- Holds the fixed end of an upright ball screw on a lift's base plate.
- Datum: the screw's axis and the plate's top face.
- Plate: 12 mm aluminium with a 44 mm bore, and four M6 threads on a 54 mm circle round it, at 45, 135, 225 and 315 degrees.
- Bearings: two 7202 angular contact bearings, 15 × 35 × 11 mm each, one on the other. A lock nut of 25 mm diameter sits directly under them.
- A brake with a 70 mm flange lies on top, 20 mm above the plate. It has four M4 screws on a 61 mm circle, at 0, 90, 180 and 270 degrees, and passes on 4 N m.
- Thrust: up to 5 kN downwards.
- The screw must stand square to the plate.
- 600 a year, used indoors.

Thrust goes down through the bearings' outer rings, so they stand on a lip. With a 30 mm opening, and less the 0.6 mm corner of the bearing's outer ring, the lip bears on 190 mm²: 26 MPa at 5 kN, which suits 6061. The lock nut turns in that opening with 2.5 mm to spare all round.

The bearings are 22 mm high together and only 20 is available above the plate. The seat therefore starts 2 mm below the plate's face, inside an 8 mm pilot that centres the housing in the 44 mm bore. The bearings end flush with the top, where the brake's flange closes them in.

Four M6 screws on a 54 mm circle stand between the brake's M4 threads. Their heads are sunk 6.5 mm so that the flange lies flat, and 4 mm of wall remains beside the bearing seat. The housing is turned in two chuckings, then drilled and tapped.

CAD program (build123d, mm):

```python
"""Bearing housing. The two bearings stand on its lip; its pilot sits in the jack plate, and the brake's flange closes it."""

import math
from build123d import *

CLEAR = {3: 3.4, 4: 4.5, 5: 5.5, 6: 6.6, 8: 9, 16: 17.5}  # clearance holes; tapped holes are drawn at the thread's size
LEAD_IN = 0.5
HOUSING_D, HOUSING_H, HOUSING_PILOT, HOUSING_PCD, HOUSING_SINK = 70, 20, 44, 54, (11, 6.5)
BEARING_OD = 35
BEARING_W = 11
BRAKE_PCD = 61
BRAKE_ANGLES, BRAKE_THREAD = (0, 90, 180, 270), 11
Z = Vector(0, 0, 1)
LOW = (Align.CENTER, Align.CENTER, Align.MIN)
CUT = Mode.SUBTRACT


def ring(pcd, angles=(45, 135, 225, 315), centre=(0, 0)):
    return [(centre[0] + pcd / 2 * math.cos(math.radians(a)), centre[1] + pcd / 2 * math.sin(math.radians(a))) for a in angles]


def aim(at, way):
    return Location(Plane(origin=at, z_dir=way))


def rounded(corners):
    """A face through corners (u, v) or (u, v, radius)."""
    points = [Vector(*c[:2]) for c in corners]
    ends, arcs = [], []
    for k, (p, corner) in enumerate(zip(points, corners)):
        r = corner[2] if len(corner) > 2 else 0
        a, b = (points[k - 1] - p).normalized(), (points[(k + 1) % len(points)] - p).normalized()
        half = math.radians(a.get_angle(b)) / 2
        ends.append((p + a * r / math.tan(half), p + b * r / math.tan(half)))
        arcs.append([Edge.make_three_point_arc(ends[k][0], p + (a + b).normalized() * (r / math.sin(half) - r), ends[k][1])] if r else [])
    edges = []
    for k, arc in enumerate(arcs):
        start, end = ends[k][1], ends[(k + 1) % len(ends)][0]
        edges += arc + ([Edge.make_line(start, end)] if (end - start).length > 1e-6 else [])
    face = Face(Wire(edges))
    return face if face.normal_at().Z > 0 else -face


def pegs(spots, way, d, length, mode=Mode.ADD):
    with Locations(*[aim(s, way) for s in spots]):
        Cylinder(d / 2, length, align=LOW, mode=mode)


def turned(profile, mode=Mode.ADD):
    revolve(Plane.XZ * rounded(profile), Axis.Z, mode=mode)


c, pilot, seat, r = LEAD_IN, HOUSING_PILOT / 2 - 0.02, BEARING_OD / 2, HOUSING_D / 2
lip = HOUSING_H - 2 * BEARING_W
with BuildPart() as housing:
    turned([(15, -8), (pilot - c, -8), (pilot, c - 8), (pilot, 0), (r - c, 0), (r, c), (r, HOUSING_H - c), (r - c, HOUSING_H), (seat + c, HOUSING_H), (seat, HOUSING_H - c), (seat, lip), (15, lip)])
    pegs([(x, y, 0) for x, y in ring(HOUSING_PCD)], Z, CLEAR[6], HOUSING_H, CUT)
    pegs([(x, y, HOUSING_H) for x, y in ring(HOUSING_PCD)], -Z, *HOUSING_SINK, CUT)
    pegs([(x, y, HOUSING_H) for x, y in ring(BRAKE_PCD, BRAKE_ANGLES)], -Z, 4, BRAKE_THREAD, CUT)

result = housing.part
```
